- The half of a right forearm's shell that faces the upper arm when the elbow folds.
- Datum: elbow axis is z, x runs to the wrist; the forearm's centre line is y = 0, z = 18. This half lies toward −y.
- It screws to a frame face at y = 1.8, with two M3 holes at x = 80 and 104, z = 14.
- It meets the other half on a seam from y = 34 at x = 40 to y = 2 at the wrist end.
- Inside: a 7 mm cable coiled round the centre line, 33 mm in outer radius and up to 37.5 mm as the wrist turns, x = 152 to 180. A 12 mm passage for it crosses the seam at x = 86 to 118, y = 12.
- The motor plate and belt case lie below z = 2, as far as x = 58.5.
- Also inside: the elbow motor, 35 mm across, its axis at x = 37, y = 37, up to z = 75.5 with its encoder; and the frame's foot at x = 122 to 127, which reaches y = −21 between z = −6 and 43.
- The wrist's cover begins at x = 186.
- At 135° of bend the upper arm stands 45° from the forearm. Its end is 81.5 mm from the elbow axis, with a corner 50 mm from its own centre line, at any twist.
- Two a year, indoors.

The folded elbow sets the shape. The upper arm's corner comes to x = (81.5 + 50) × 0.707 = 93 mm, and (81.5 − 50) × 0.707 = 22 mm from the forearm's centre line. The shell is therefore hollow there. It lies only 5 mm from the centre line near the elbow, about 20.5 mm at x = 93, and 41 mm at the wrist end. That leaves about 1.5 mm at full bend.

Such a surface would be slow to mill, and two pieces a year never repay a mould, so it is powder printed in PA12 with a 2 mm wall.

Toward the wrist the cable coil at its loosest sets the shape. An outer face that widened only from 38 mm at x = 140 to 40 mm at the wrist end would clear the coil at rest, but its inner face would be 36.7 mm from the centre line at x = 152, and the coil, then 37.5 mm in radius, would rub on it by 0.8 mm. The face toward −y therefore lies 41 mm from the centre line, from x = 140 to the wrist end; that leaves 41 − 2 − 37.5 = 1.5 mm. The side toward −z stays at 40 mm, to meet the other half flush, and leaves about 0.5 mm. The shell ends at x = 185, 1 mm before the next cover. The side is cut away beside the motor plate and belt case, and a notch at the seam lets the cable in. Two sunk wells with floors 2.5 mm thick bring the screws down onto the frame.

The part in CadQuery (millimetres):

```python
"""Forearm top R."""

import math
import cadquery as cq

PLATE_FACE = 2
MOTOR_D = 35
NEXT_MOTOR_D = 25
MOTOR_RIM = 3.5
LIMB_Z = 18
CHANNEL_WALL = 3.5
MOTOR_ANGLE = -45
COVERS = (80, 104)
COVER_WALL = 2
FOREARM_ROWS = [(40, -34, 72, -5, 62, 5, 34), (58, -34, 70, -5, 62, 5, 30), (80, -35, 58, -16, 56, 4, 20), (106, -37, 45, -25, 50, 3.4, 14),
                (140, -40, 42, -41, 46, 3, 8), (185, -40, 45, -41, 41, 3, 2)]  # hollow in the crook of the elbow, where the upper arm lies at any twist; full toward the wrist, where the cable's coil loosens


def section(x, y0, y1, z0, z1, n, mid):
    """The half outline across X at x: y0 to y1 wide (up from LIMB_Z) at height mid, down to z0 (along Y). n: 2 an ellipse, 3 full, 6 nearly square."""
    y, half, high = (y0 + y1) / 2, (y1 - y0) / 2, z0 - mid
    fine = []
    for k in range(401):
        t = k * math.pi / 400
        rise = math.sin(t) ** (2 / n) if 0 < k < 400 else 0
        across = math.copysign(abs(math.cos(t)) ** (2 / n), math.cos(t))
        fine.append((mid + high * rise, LIMB_Z + y + half * across))
    run = [0]
    for a, b in zip(fine, fine[1:]):
        run.append(run[-1] + math.dist(a, b))
    points = [fine[0]]
    for k in range(1, 12):
        s = run[-1] * k / 12
        i = next(j for j, r in enumerate(run) if r > s) - 1
        t = (s - run[i]) / (run[i + 1] - run[i])
        points.append(tuple(a + (b - a) * t for a, b in zip(fine[i], fine[i + 1])))
    points.append(fine[-1])
    pull = run[-1] / 12
    return (
        cq.Workplane("YZ", origin=(x, 0, 0))
        .spline(points, tangents=[(-pull, 0), (pull, 0)], parameters=list(range(13)), scale=False)
        .close()
        .val()
    )


def even(rows, count=20):
    """Rows at even steps, on curves that pass through the given ones and never overshoot them: a loft through uneven sections bulges."""
    steps = [math.hypot(b[0] - a[0], max(abs(v - u) for u, v in zip(a[1:5], b[1:5]))) for a, b in zip(rows, rows[1:])]
    rates = [[(v - u) / h for u, v in zip(a, b)] for a, b, h in zip(rows, rows[1:], steps)]
    slopes = [rates[0], *([2 * p * q / (p + q) if p * q > 0 else 0 for p, q in zip(a, b)] for a, b in zip(rates, rates[1:])), rates[-1]]
    out = []
    for i in range(count):
        s, k = i * sum(steps) / (count - 1), 0
        while k < len(steps) - 1 and s > steps[k]:
            s, k = s - steps[k], k + 1
        t, h = s / steps[k], steps[k]
        out.append([
            (1 + 2 * t) * (1 - t) ** 2 * a + t * (1 - t) ** 2 * h * p + t * t * (3 - 2 * t) * b + t * t * (t - 1) * h * q
            for a, b, p, q in zip(rows[k], rows[k + 1], slopes[k], slopes[k + 1])
        ])
    return out


def body(rows, wall=0.0):
    """A smooth half solid along X through rows (x, y0, y1, z0, z1, n, mid).
    With wall: the room inside, which runs 1 past the open ends and 1 past mid."""
    if wall:
        inner = []
        for k, r in enumerate(rows):
            a, b = rows[max(k - 1, 0)], rows[min(k + 1, len(rows) - 1)]
            inset = [wall * math.hypot(1, (b[i] - a[i]) / (b[0] - a[0])) for i in range(1, 5)]
            inner.append((r[0], r[1] + inset[0], r[2] - inset[1], r[3] + inset[2], r[4] - inset[3], r[5], r[6] + 1))
        inner[0] = (inner[0][0] - 1, *inner[0][1:])
        inner[-1] = (inner[-1][0] + 1, *inner[-1][1:])
        rows = inner
    return cq.Workplane(obj=cq.Solid.makeLoft([section(*r) for r in even(rows)]))


CLEAR = 3.4
HEAD_D = 5.5


def centres(pitch, pulleys, teeth):
    """The distance between the pulleys that a stock belt gives."""
    straight = (teeth - sum(pulleys) / 2) * pitch
    step = (pulleys[1] - pulleys[0]) * pitch / math.tau
    return (straight + math.sqrt(straight ** 2 - 8 * step ** 2)) / 4


motor_x = centres(3, (18, 40), 65) * math.cos(math.radians(MOTOR_ANGLE))
offset = centres(2, (16, 24), 39)
half = NEXT_MOTOR_D / 2 + 1 + CHANNEL_WALL
seat = offset - half
WELL_FLOOR = 2.5
FAR = 300


def holes(d, y):
    """Cylinders on the cover's screws, from y outward."""
    return (
        cq.Workplane("XZ", origin=(0, y, 0))
        .pushPoints([(x, LIMB_Z - 4) for x in COVERS])
        .circle(d / 2)
        .extrude(FAR)
    )


# Half a cover, with a sunk well for each screw, whose floor bears on the frame at seat
hollow = body(FOREARM_ROWS, COVER_WALL).cut(holes(HEAD_D + 4.5, seat))
part = (
    body(FOREARM_ROWS)
    .cut(hollow)
    .cut(holes(CLEAR, seat + 1))
    .cut(holes(HEAD_D + 1, seat - WELL_FLOOR))
)

# the motor plate and belt case
case = (
    cq.Workplane("XY", origin=(0, 0, PLATE_FACE + 1 - FAR))
    .box(motor_x + MOTOR_D / 2 + MOTOR_RIM + 0.5, 2 * FAR, FAR, centered=(False, True, False))
)

# the cable's way in
inlet = cq.Workplane("XY", origin=(102, 12, LIMB_Z)).slot2D(2 * 10 + 12, 12).extrude(FAR)

result = part.cut(case).cut(inlet)
```
